Two of these per machine, 200 a year, form the sides of a low cradle that keeps a liquid tank from sliding on a steel deck. Each stands on the deck between two cross walls 294 mm apart and, measured from the middle of that length and from the deck, backs a foam pad 120 × 36 mm centred 30 mm forward and 38 mm up, through which the full tank pushes with up to 1.3 kN. A hose fitting with a 26 mm flange sticks out of the tank 60 mm rearward and 30 mm up, and has to pass as the tank is lowered in from above.

The stop is a flat plate, 294 × 60 × 3 mm, laser-cut from S235 and welded to the deck and to both cross walls. At 60 mm high it covers the pad, whose top lies at 56 mm.

The fitting comes down with the tank, so its opening is a slot open at the top. It is 40 mm wide, which leaves 7 mm each side of the flange, and ends 12 mm above the deck, 5 mm under the flange. The strip below keeps the foot in one piece.

The push bends the plate about its foot: 1.3 kN × 38 mm = 49 N m. If only the 187 mm ahead of the slot worked, and the end welds gave no help, the stress would be 176 MPa, still under yield.

CAD program (CadQuery, mm):

```python
"""Tank stop: a side of the tank's cradle, with a way down for the tank's fitting.
Drawn lying flat: x runs rearward from the middle of its length, y up from the deck."""

import cadquery as cq

TANK_PORT = (60, 30)
CRADLE, CRADLE_T = (335, 147, 60), 3  # half width and half length inside, and height: 8 mm all round the tank, for pads and its 1 % scatter

(_, length, height), (y, z) = CRADLE, TANK_PORT

result = (
    cq.Workplane("XY")
    .polyline([
        (-length, 0),
        (length, 0),
        (length, height),
        (y + 20, height),
        (y + 20, z - 18),
        (y - 20, z - 18),
        (y - 20, height),
        (-length, height),
    ])
    .close()
    .extrude(CRADLE_T)
    .edges("|Z")
    .edges(cq.selectors.BoxSelector((y - 21, height - 1, -1), (y + 21, height + 1, CRADLE_T + 1)))
    .fillet(6)
    .edges("|Z")
    .edges(cq.selectors.BoxSelector((y - 21, z - 19, -1), (y + 21, z - 17, CRADLE_T + 1)))
    .fillet(12)
)
```
